Behind the software limits of a robot's base and elbow axes stands a pin in a polyurethane sleeve, and one pin should suit all three places. In the base its bore is 20 mm across and 36 mm deep from the face; the sleeve is 30 mm across and 32 mm long, the striker reaches from 25 to 37 mm above the face, so it bears on the sleeve's last 7 mm, and another part sweeps past at 37 mm. At the two elbow places the bore ends 48 mm deep, its outer 8 mm opened to 24 mm, and the sleeve is 28 mm across and 20 mm long. M8 set screws grip the pin from the side. The drives push 8.9 kN in the base and, with the arm's weight, 6.3 kN at the elbow, which must not fold it; in a run-away it must fold before the base's striker breaks at 45 kN. That makes 450 pins a year.

Strong enough for the drive, weak enough to save the casting: that window sets steel and diameter. In C45, 20 mm across, the base's push gives 8.9 kN x 28.5 mm = 254 N m, or 323 MPa at the skin. Normalised C45 of this thickness may begin to yield at 305 MPa, but the whole section holds 1,333 mm³ x 305 MPa = 407 N m before it folds. Even if the striker bears only at its lower edge, folding takes roughly 1,333 mm³ x 490 MPa / 25 mm = 26 kN, well below 45.

One length serves every place, because 36 + 32 and 48 + 20 both make 68 mm from the bore's floor to the sleeve's end. A 25 mm head, 3 mm thick, keeps the sleeve on. It is smaller than either sleeve, so the striker meets polyurethane first, and its top stands at 35 mm, under the part that sweeps past at 37. The drive's full push squeezes the base's sleeve by more than the 2.5 mm that it stands proud of the head, and the striker then leans on the head too. Even with all 8.9 kN at the head's top, 35 mm up, that is 312 N m, still under the 407 that fold the pin.

The pin is turned from bar and blackened. The shank is 0.03 mm under its bore, so it slides in and the set screw holds it.

The model, in CadQuery:

```python
"""J1 stop."""

import cadquery as cq

SLIDE = 0.03  # play of the pin in its bore
STOP_D = 20
STOP_SUNK = 36
STOP_HEAD = (25, 3)
STOP_SLEEVE = (30, 32)

pin = (
    cq.Workplane("XY")
    .workplane(offset=-STOP_SUNK)
    .circle((STOP_D - SLIDE) / 2)
    .extrude(STOP_SUNK + STOP_SLEEVE[1])
    .faces("<Z")
    .edges()
    .chamfer(0.5)
)

head = (
    cq.Workplane("XY")
    .workplane(offset=STOP_SLEEVE[1])
    .circle(STOP_HEAD[0] / 2)
    .extrude(STOP_HEAD[1])
    .edges("%CIRCLE")
    .chamfer(0.5)
)

result = pin.union(head)
```
